Each wing of a foam aircraft has lightening cells that open on its underside, and this cover closes the two nearest the root, so that air flows past smoothly. The cells' mouths are about 28 × 42 mm each, with a 4 mm rib between them. Round them lies a flat recess, at least 0.15 mm deep, in the shape of a parallelogram: two sides 66 mm apart run fore and aft, each 49 mm long, and the outer one is set 9 mm further back; the recess is about 0.6 mm larger than this all round. The pressure in a 12 m/s cruise is below 90 Pa, the cover must add almost no mass, and both wings together need 6,000 a year.

The load is tiny: 90 Pa over 28 × 42 mm is 0.1 N a cell. A film in tension carries that, so thickness is set by handling and mass. PET of 0.05 mm, held by thin double-sided tape on the foam's land and the rib, lies within the depth of the recess.

The outline is the 66 × 49 mm parallelogram less 0.1 mm all round, with 2 mm corners that don't start to peel. That leaves about 0.7 mm to the recess's edge, enough to lay it by hand, and about 3 mm of overlap round the cells.

A steel-rule die cuts it from sheet. The left wing is the mirror image of the right, and a flat film serves it when turned over, so one die is enough. The adhesive goes on the face that each wing needs.

The part in build123d (millimetres):

```python
"""Inner film, as it lies in the right wing: X runs out along its slanting rear edge, Y forward and Z up, toward the foam.
The origin is the rear inboard corner of the 66 x 49 outline, before 0.1 is taken off all round."""

from bisect import bisect
from math import hypot, sqrt
from build123d import *

HALF_SPAN = 350
CHORD_Z = 30  # chord plane at the root, and parting of the body
WING_PLAN = [  # x, leading edge, trailing edge; the first rows are the outline of the nose
    (0, 0, -336), (12, -1.5, -333), (24, -5.5, -328), (35, -11.5, -323), (41, -19, -320), (45, -35, -318), (50, -55, -316),
    (57, -75, -314), (68, -93, -311), (82, -105, -308), (100, -110, -306), (118, -107, -305), (147, -107, -306),
    (160, -115, -307), (200, -142, -313), (240, -163, -321), (270, -179, -329), (300, -197, -338), (320, -218, -344),
    (335, -246, -349), (345, -287, -352), (349, -326, -353), (HALF_SPAN, -347, -353)]
WING_RISE = [(0, CHORD_Z), (85, CHORD_Z), (120, 31), (280, 43), (300, 46), (320, 53), (HALF_SPAN, 72)]  # x, chord height: dihedral, then the curl of the tip
WING_DEPTH = [(0, 19), (68, 19), (133, 15), (200, 11.5), (270, 9), (320, 7), (345, 4.8), (HALF_SPAN, 4)]  # x, thickness
TRAILING_EDGE = 3.1  # the least that the beads fill
CAMBER, REFLEX = 1.0, 0.85  # the mean line crosses the chord at 85%
GLUE = 0.1  # room for glue round what is set into the foam
INNER_FILM = [(73, -255), (139, -264), (139, -215), (73, -206)]  # each film shuts the lightening cells above it
FILM_THICK = 0.05


def smooth(rows, t):
    """The values at t on curves that pass through the rows and never overshoot them."""
    rows = sorted(rows)
    t = min(max(t, rows[0][0]), rows[-1][0])
    k = min(bisect([r[0] for r in rows], t), len(rows) - 1) - 1

    def rate(i):
        i = min(max(i, 0), len(rows) - 2)
        return [(v - u) / (rows[i + 1][0] - rows[i][0]) for u, v in zip(rows[i][1:], rows[i + 1][1:])]

    def slope(i):
        return [2 * p * q / (p + q) if p * q > 0 else 0 for p, q in zip(rate(i - 1), rate(i))]

    h = rows[k + 1][0] - rows[k][0]
    u = (t - rows[k][0]) / h
    return [(1 + 2 * u) * (1 - u) ** 2 * a + u * (1 - u) ** 2 * h * p + u * u * (3 - 2 * u) * b + u * u * (u - 1) * h * q
            for a, b, p, q in zip(rows[k][1:], rows[k + 1][1:], slope(k), slope(k + 1))]


def wing_faces(x, y):
    """How far the wing's upper face lies above its chord, and its lower face below it: a reflexed section with a blunt trailing edge."""
    front, rear = smooth(WING_PLAN, x)
    depth, s = smooth(WING_DEPTH, x)[0], min(max((front - y) / (front - rear), 0), 1)
    half = 5 * (0.2969 * sqrt(s) - 0.126 * s - 0.3516 * s ** 2 + 0.2843 * s ** 3 - 0.1036 * s ** 4) * depth + s ** 3 * TRAILING_EDGE / 2 * hypot(1, chord_z(x) - chord_z(x - 1))
    mean = CAMBER * depth * s * (1 - s) * (REFLEX - s)
    return half + mean, half - mean


def chord_z(x):
    return smooth(WING_RISE, x)[0]


def underside(x, y):
    return Vector(x, y, chord_z(x) - wing_faces(x, y)[1])


def film_plane(outline):
    """A flat just inside the wing's underside, through the first two corners of the outline and its middle one."""
    corners = [underside(x, y) for x, y in outline]
    a, b, c = corners[0], corners[1], corners[(len(corners) + 1) // 2]
    flat = Plane(a, x_dir=b - a, z_dir=(b - a).cross(c - a))
    return flat.offset(0.15 + max(flat.to_local_coords(corner).Z for corner in corners))


def film_outline(outline, grow):
    with BuildSketch() as film:
        Polygon(*outline, align=None)
        offset(amount=grow, kind=Kind.INTERSECTION)
        fillet(film.vertices(), 2)
    return film.sketch


outline = INNER_FILM

flat = film_plane(outline)
with BuildPart() as sheet:
    with BuildSketch():
        add(film_outline([tuple(flat.to_local_coords(flat.intersect(Axis((x, y, 0), (0, 0, 1)))))[:2] for x, y in outline], -GLUE))
    extrude(amount=FILM_THICK)

result = sheet.part
```
